The entrance and the exit of a spectrophotometer's monochromator each need a narrow opening that sets the bandwidth: 3 nm at most, of which 0.9 nm is kept for image faults. Each opening lies 121 mm from a 25 mm concave mirror, with a grating of 1,200 lines/mm between the mirrors, and the part closes a slot in a cast wall; from the beam's axis, that slot runs from 4 mm below to the wall's open top 24 mm above and widens upward to 7 mm, while the flat seat round it is 20 mm wide and has a ledge 10 mm below the axis. A cover's foam is pressed on the wall's top, the room is dry and dark, and 6,000 pieces are needed a year.

The opening's width decides the bandwidth. Lines 833 nm apart and a mirror at 121 mm give 0.3 x 833 / 121 = 2.1 nm at most for a 0.3 mm slit, which leaves the 0.9 nm asked for.

The blank is laser-cut from stainless strip, but the slit itself is wire-cut, because its edges set the measurement. It is 2 mm high, with 0.14 mm corner radii that a fine wire can follow. The strip is only 0.3 mm thick: a ray from the mirror's rim moves sideways by 0.3 x 12.5 / 121 = 0.03 mm inside it, so the edges shade little.

The plate measures 18 x 33.8 mm. Its lower edge stands on the ledge, which puts the slit at beam height without adjustment. It overlaps the slot by at least 5 mm on each side, and its top stops 0.2 mm below the wall's, so it does not lift the foam.

CAD program (CadQuery, mm):

```python
"""Slit."""

import cadquery as cq

BEAM_Z = 80
BENCH_Z = 49
BENCH_TOP = 104
BEAM_H = BEAM_Z - BENCH_Z
SLIT_W, SLIT_H, SLIT_T, SLIT_R, SLIT_LEDGE = 0.3, 2, 0.3, 0.14, BEAM_H - 10  # 2 nm at 1200 lines/mm

y0, y1 = SLIT_LEDGE - BEAM_H, BENCH_TOP - BEAM_Z - 0.2

slit = (
    cq.Workplane("XY")
    .rect(SLIT_W, SLIT_H)
    .extrude(SLIT_T)
    .edges("|Z")
    .fillet(SLIT_R)
)

result = (
    cq.Workplane("XY")
    .center(0, (y0 + y1) / 2)
    .rect(18, y1 - y0)
    .extrude(SLIT_T)
    .edges("|Z")
    .fillet(1)
    .cut(slit)
)
```
